- Earths the electrostatic screen of a 13.56 MHz, 3 kW plasma source. It joins a water-cooled clamp, which grips the screen, to the hot base below. Origin: source axis, base's top face; x points out through the clamp's contact.
- Clamp: a flat at x = 129, about 32 mm wide, from z = 3 to 25. M3 thread at y = 0, z = 14.
- Base: hard-anodised, with a flat top, an M5 thread at x = 142, y = 50 and a bare pad round it for the strap.
- Clamp and base must touch nowhere else. The base runs at 120 °C, the clamp near 20 °C, and the base grows outward as it heats.
- The live coil begins at z = 80.
- It is undone whenever the tube is changed.
- One for each source, 30 sources a year.

The strap must carry radio-frequency current well, pass little heat and give way as the base grows. At 150 mm from the axis, 100 K moves the base's screw by 150 × 23 × 10⁻⁶ × 100 = 0.35 mm.

So the strip stands on edge, 20 mm high and 2 mm thick, and runs sideways from the clamp before it turns out into a foot. The growth, which is mostly outward, then bends it across its thin side. Lying flat, the same strip would be (20/2)² = 100 times as stiff in that direction.

The width gives the current a broad surface. Copper, silvered after folding, keeps that surface and both contacts conducting. Some 45 mm of strip passes 390 × 0.00004 × 100 / 0.045 = 35 W, which the clamp's water can take.

The strip's lower edge stays 4 mm above the base, so only the foot touches it. It is laser-cut from sheet and folded, with a 3.4 mm hole at the clamp and a 5.5 mm one in the foot.

The part in CadQuery (millimetres):

```python
"""Earth strap. From the clamp to a bare pad on the base; it stands on edge, and gives as the hot base grows."""

import cadquery as cq

CLEAR = {3: 3.4, 4: 4.5, 5: 5.5, 6: 6.6, 8: 9, 10: 11, 16: 16.5, 20: 20.5, 22: 22.5}
SHEET = 2
CLAMP_GAP = 3
CLAMP_D = 260
CLAMP_T = 22
EARTH_STRAP_SCREW, CLAMP_FLAT_R = (142, 50), CLAMP_D / 2 - 1
STRAP_W = 20


(x, y), r, t, w, z = EARTH_STRAP_SCREW, CLAMP_FLAT_R, SHEET, STRAP_W / 2, CLAMP_GAP + CLAMP_T / 2

# Sheet folded with an inside radius of one thickness.
foot = (
    cq.Workplane("XZ", origin=(0, y + w, 0))
    .moveTo(r, z + w)
    .lineTo(r, 2 * t)
    .tangentArcPoint((r + 2 * t, 0), relative=False)
    .lineTo(x + w, 0)
    .lineTo(x + w, t)
    .lineTo(r + 2 * t, t)
    .tangentArcPoint((r + t, 2 * t), relative=False)
    .lineTo(r + t, z + w)
    .close()
    .extrude(STRAP_W)
)
strip = cq.Workplane("XY").box(t, y + w, STRAP_W, centered=False).translate((r, -w, z - w))

# pad_hole goes through the strip at the clamp's flat, clamp_hole through the foot on the base's bare pad.
pad_hole = cq.Workplane("YZ", origin=(r, 0, z)).circle(CLEAR[3] / 2).extrude(t)
clamp_hole = cq.Workplane("XY", origin=(x, y, 0)).circle(CLEAR[5] / 2).extrude(t)

result = foot.union(strip).cut(pad_hole).cut(clamp_hole)
```
